A spring motor needs a brake that lets it run at a steady, slow rate. This part rocks to and fro against a star wheel and does that by its inertia. Positions are (forward, up) from its own spindle, in mm.

- Star wheel: steel, 0.8 thick, axis at (0, −8.5). Six blunt teeth, tip radius 6, root radius 4.2.
- Spindle: 2.0 steel with a knurl. The part must be fast on it.
- Drive: about 1 N·mm at the star wheel when fully wound. The wheel should then turn at roughly 430 rpm.
- It must go on working if the centres are 0.2 out.
- Room: the back wall is 7 behind at spindle height and below, but only about 3 behind from 10 up. The front wall is 20 ahead, and there is 30 of height.
- A fixed bar, 4.3 across, crosses at (8.8, 0.4).
- 2,000 a year; light oil.

Speed depends on inertia, and inertia grows with the square of distance, so the mass goes far from the spindle. A disc of 5 mm radius sits 13 mm out. At 2 mm thick it weighs about 1.3 g.

Straight above the spindle, that disc would need 5 mm toward the back wall, where there is about 3 mm. It therefore leans forward, to (5, 12), on an arm 3.5 mm wide that passes behind the fixed bar.

Below, two tips span one and a half teeth of the star wheel. When one tip is pushed out, the other is swung into a gap, so the wheel cannot run past.

I cut it from hard brass plate, which is dense and rubs well on a steel wheel. The bore is drilled and reamed to 2.0 mm, to bite on the knurl. The running speed is an estimate; the disc's radius is the size to trim after a test.

CAD program (FreeCAD, mm):

```python
"""Pallet."""

import math
import FreeCAD as App
import Part
from FreeCAD import Vector

STAR_TEETH = 6
PALLET_REACH, PALLET_T, PALLET_SPAN, PALLET_TIP_R = 8.5, 2, 1.5, 5  # its tips span 1.5 teeth, and work 0.2 deeper or shallower too
PALLET_WEIGHT = (5, 12, 5)  # place and radius; holds the star wheel to about 430 rpm when fully wound
SHAFT_D = 2


def polar(r, angle):
    return r * math.cos(math.radians(angle)), r * math.sin(math.radians(angle))


lean = 90 - PALLET_SPAN * 180 / STAR_TEETH
tip = Vector(*polar(PALLET_TIP_R, lean)) - Vector(0, PALLET_REACH, 0)
inner, outer = tip + Vector(*polar(2.4, lean + 25)), tip + Vector(*polar(2.4, lean - 25))
side = [Vector(1.8, -2.1, 0), inner, tip, outer, Vector(outer.x, -1.4, 0), Vector(2.4, 2.2, 0)]
points = side + [Vector(-p.x, p.y, 0) for p in side[::-1]]

anchor = Part.Face(Part.makePolygon(points + points[:1])).extrude(Vector(0, 0, PALLET_T))
upright = [e for e in anchor.Edges if e.BoundBox.ZLength > PALLET_T / 2]
anchor = anchor.makeFillet(0.2, upright)

weight = Part.makeCylinder(PALLET_WEIGHT[2], PALLET_T, Vector(PALLET_WEIGHT[0], PALLET_WEIGHT[1], 0))
arm = Part.makeBox(math.hypot(*PALLET_WEIGHT[:2]), 3.5, PALLET_T, Vector(0, -3.5 / 2, 0))
arm.rotate(Vector(0, 0, 0), Vector(0, 0, 1), math.degrees(math.atan2(PALLET_WEIGHT[1], PALLET_WEIGHT[0])))
shaft = Part.makeCylinder(SHAFT_D / 2, PALLET_T + 2, Vector(0, 0, -1))

pallet = anchor.multiFuse([arm, weight]).removeSplitter().cut(shaft)

result = pallet
Part.show(result)
```
